In a treat dispenser a gearmotor turns a drum that sits in a removable drawer. This small gear goes on the motor's shaft and drives the drum's gear, which has 36 teeth of module 0.75 and is 3.5 mm wide, at 22.5 mm between centres. The drum's gear is acetal; its teeth have a pressure angle of 20°, are involute to 0.3 mm above the pitch circle and run to a point from there.

Pulling the drawer slides the drum's gear out sideways. When the drawer is pushed back, the teeth must find their way into mesh wherever they stand. The motor is on a spring that lets it lift by 1.7 mm.

The shaft is 3 mm with a flat at 2.5. Its last 7 mm are free for the gear, and it ends 0.2 mm short of the drum gear's outer face. A light barrier with a slot 5.2 mm wide straddles the gear, its beam 5.7 mm from the axis. It must give one signal for every 120° of the drum.

Peak torque is 0.063 N m at 30 rpm. Make 10,000 a year, to run dry and quietly.

The centre distance and the mating gear leave 24 teeth. Half a turn then moves the drum 120°, so two 2.2 mm windows in the web, 5.7 mm from the axis, give the signals.

Ordinary teeth would butt tip to tip as the drawer shuts. These are involute only to 0.3 mm above the pitch circle, then run to a point 0.06 mm wide that slips off whatever it meets. The true line of contact shrinks to 1.6 mm against a base pitch of 2.2, so the drum turns a little unevenly. For treats that doesn't matter.

I mould it in PA6, which runs dry and quietly. It must be coloured with carbon black, because natural PA6 would let the barrier's infrared through the web. The peak force is 0.063 / 0.009 = 7 N. Even at the tip, 1.9 mm above a root 1.2 mm thick and 3.5 wide, it bends the tooth with 16 MPa.

The D bore is 0.08 mm under size and presses onto the shaft. A 1.2 mm hub lengthens its grip, and a chamfer leads it on.

The part in CadQuery (millimetres):

```python
"""Feed pinion. Half a turn moves the drum on by 120 degrees; the light barrier sees through its two windows.

z = 0 is the toothed face toward the motor; the hub runs on below it, and the outer face is at z = 3.5.
"""

import math
import cadquery as cq

SHAFT_D = 3
SHAFT_FLAT = 2.5
JOURNAL_D = 6.4
HEX_PRESS = 0.08
MODULE = 0.75
PINION_TEETH = 24
BACKLASH = 0.15
GEAR_W = 3.5
TOOTH_ROOT, TOOTH_KNEE, TOOTH_TIP, TOOTH_LAND = 1.4, 0.4, 1.15, 0.06  # heights in modules; the land in mm
PINION_HUB = 1.2
PINION_HUB_D = 5.2
INDEX_CIRCLE = 5.7
INDEX_D = 2.2
MESH_ANGLE = 87


def up(z):
    return cq.Workplane("XY", origin=(0, 0, z))


def d_shaft(z, play, length):
    """The gearmotor's D shaft, with its flat toward +y."""
    r = (SHAFT_D + play) / 2
    flat = SHAFT_FLAT - (SHAFT_D - play) / 2
    x = math.sqrt(r**2 - flat**2)
    return up(z).moveTo(-x, flat).threePointArc((0, -r), (x, flat)).close().extrude(length)


def spur(teeth, phase, width):
    """Involute wheel, 20 degrees pressure angle, pointed above the knee so that it slides into mesh; the first tooth stands at phase."""
    pitch_r = MODULE * teeth / 2
    base_r = pitch_r * math.cos(math.radians(20))
    root_r, knee_r, tip_r = (pitch_r + MODULE * height for height in (-TOOTH_ROOT, TOOTH_KNEE, TOOTH_TIP))

    def involute(r):
        angle = math.acos(min(base_r / r, 1))
        return math.tan(angle) - angle

    def point(r, tooth, side):
        half = TOOTH_LAND / 2 / r if r == tip_r else (math.pi * MODULE - BACKLASH) / (4 * pitch_r) + involute(pitch_r) - involute(r)
        angle = math.radians(phase) + 2 * math.pi * tooth / teeth + side * half
        return r * math.cos(angle), r * math.sin(angle)

    wheel = up(0).moveTo(*point(root_r, 0, -1))
    for k in range(teeth):
        wheel = (
            wheel.lineTo(*point(base_r, k, -1))
            .threePointArc(point(pitch_r, k, -1), point(knee_r, k, -1))
            .lineTo(*point(tip_r, k, -1))
            .lineTo(*point(tip_r, k, 1))
            .lineTo(*point(knee_r, k, 1))
            .threePointArc(point(pitch_r, k, 1), point(base_r, k, 1))
            .lineTo(*point(root_r, k, 1))
        )
        if k < teeth - 1:
            wheel = wheel.lineTo(*point(root_r, k + 1, -1))
    return wheel.close().extrude(width)


pinion = spur(PINION_TEETH, MESH_ANGLE + 180 / PINION_TEETH, GEAR_W)
for z in (0, GEAR_W - 0.8):
    pinion = pinion.cut(up(z).circle(INDEX_CIRCLE + INDEX_D / 2 + 0.1).circle(JOURNAL_D / 2).extrude(0.8))
pinion = pinion.union(up(-PINION_HUB).circle(PINION_HUB_D / 2).extrude(PINION_HUB + 0.8))
pinion = pinion.cut(up(0).pushPoints([(0, INDEX_CIRCLE), (0, -INDEX_CIRCLE)]).circle(INDEX_D / 2).extrude(GEAR_W))
pinion = pinion.cut(d_shaft(-PINION_HUB, -HEX_PRESS, PINION_HUB + GEAR_W))
lead_r = (SHAFT_D + 0.6) / 2
pinion = pinion.cut(cq.Workplane(obj=cq.Solid.makeCone(lead_r, lead_r - 0.7, 0.7, pnt=cq.Vector(0, 0, -PINION_HUB))))

result = pinion
```
